A prosthetic hand turns on its forearm about this piece, which also lets the cable through, in a 10 mm rubber grommet pressed in from the front. Take the wrist's front face as z = 0, positive toward the fingers. The hand's chassis seats at z = 4 with an 11.5 mm centring bore and four M3 screws on a 10.4 mm radius, at ±38° and ±120° from the palm side. Two bronze bushes of 26 mm bore lie between z = −2.1 and −8.5, and an M24 x 0.5 ring nut 5 mm thick closes on the rear one. Spring washers, 26.4 by 32.6 mm, need a face at z = 1.6 to push on; the thrust washer behind them has two opposite tabs, 2.9 mm wide and reaching in to 11.2 mm from the axis, and must turn with this piece. A 1.5 mm pin in the housing, 18.1 mm from the axis and opposite the palm side in mid turn, waits for a like partner to end the turn. Space ends at z = −17. Worst loads are 294 N of pull, 9 N m of bending and 2.6 N m of friction. Yearly need: 1,000.

Nearly every surface is round and shares one axis, so I turn it. Journal, thread and bore come from one chucking. 7075-T6 keeps it light, and 25 µm of hard anodising gives the journal a wearing skin against bronze.

The journal is 25.92 mm, 0.08 mm under the bushes. A 2.4 mm disc, 39.6 mm across, backs the spring washers and is wide enough to hold a stop pin at 18.1 mm radius. A short pilot of 11.46 mm centres the chassis.

The bore is 9.5 mm. That leaves a wall thick enough for the M3 threads, which run through the disc into the hub. At the 23.2 mm relief before the ring nut's thread, 9 N m gives about 8 MPa, so the hole costs no useful strength.

Two opposite keyways, 3.1 mm wide, run from just below the disc to the hub's end, with their floors 11 mm from the axis. The thrust washer's tabs slide in them, and a screw in the ring nut can lock into either.

The model, in CadQuery:

```python
"""Wrist rotor. Hollow journal under the chassis; z is the brief's, and the palm side lies 6° from x toward y"""

import math
import cadquery as cq


def polar(radius, angle, about=(0, 0)):
    return (about[0] + radius * math.cos(math.radians(angle)), about[1] + radius * math.sin(math.radians(angle)))


PLAY = 0.04  # clearance, off the diameter: once at the pilot, twice at the journal
FLANGE_X = (4, 9.2)
SOCKET_TURN = 6
HUB_D, HUB_BORE, HUB_THREAD, HUB_END = 26, 9.5, 24, -13.5
ROTOR_D, ROTOR_BACK, PILOT_D, PILOT_L, ROTOR_BOLT_R = 39.6, 1.6, 11.5, 1.5, 10.4
ROTOR_BOLT_TURNS = (-120, -38, 38, 120)  # two on the palm side, where a load on the fingers pulls
THRUST_T = 1
KEYWAY_W = 3.1
KEYWAY_FLOOR = 11
KEYWAY_END = 1.1
KEYWAY_R = 1.3
WAVE_H = 2.7
WRIST_WEB = (-7.5, ROTOR_BACK - WAVE_H - 2 * THRUST_T)  # the housing's faces under the bushes' flanges
HUB_SHOULDER, HUB_RELIEF = WRIST_WEB[0] - THRUST_T, (23.2, 1.1)
STOP_PIN_R = 18.1
STOP_HOLE = (1.55, 2.5)


def drilled(d, depth, thread=0, thread_depth=0, point=118):
    """A hole down from z = 0 with the drill's point; the thread stands at its major diameter."""
    mouth = (thread or d) / 2
    wall = [(mouth, 0.8)]
    wall += [(mouth, -thread_depth), (d / 2, -thread_depth)] if thread else []
    return turned((0, 0.8), *wall, (d / 2, -depth), (0, -depth - d / 2 / math.tan(math.radians(point / 2))))


def turned(*points):
    """A profile of (radius, z) revolved about z."""
    return cq.Workplane("XZ").polyline(points).close().revolve(360, (0, 0, 0), (0, 1, 0))


def rotor_bolts(start=0):
    return [polar(ROTOR_BOLT_R, start + turn) for turn in ROTOR_BOLT_TURNS]


bore, pilot, disc, hub, thread = HUB_BORE / 2, (PILOT_D - PLAY) / 2, ROTOR_D / 2, (HUB_D - 2 * PLAY) / 2, HUB_THREAD / 2
face, neck, run_out = FLANGE_X[0], HUB_RELIEF[0] / 2, HUB_SHOULDER - HUB_RELIEF[1]
rotor = turned(
    (bore, face + PILOT_L), (pilot - 0.3, face + PILOT_L), (pilot, face + PILOT_L - 0.3), (pilot, face), (disc - 0.2, face), (disc, face - 0.2), (disc, ROTOR_BACK),
    (hub, ROTOR_BACK), (hub, HUB_SHOULDER + 0.3), (hub - 0.3, HUB_SHOULDER), (neck, HUB_SHOULDER), (neck, run_out), (thread, run_out),
    (thread, HUB_END + 0.6), (thread - 0.6, HUB_END), (bore + 0.8, HUB_END), (bore, HUB_END + 0.8),
)
for p in rotor_bolts(SOCKET_TURN):
    rotor = rotor.cut(drilled(2.5, 8, 3, 6.5).translate((*p, face)))
rotor = rotor.cut(drilled(STOP_HOLE[0], 4.5).translate((*polar(STOP_PIN_R, SOCKET_TURN), face)))
for side in (1, -1):
    keyway = (
        cq.Workplane("XZ", origin=(0, side * KEYWAY_FLOOR, KEYWAY_END - 10))
        .rect(KEYWAY_W, 20)
        .extrude(-side * 3)
        .edges("|Y")
        .fillet(KEYWAY_R)
    )
    rotor = rotor.cut(keyway)

result = rotor
```
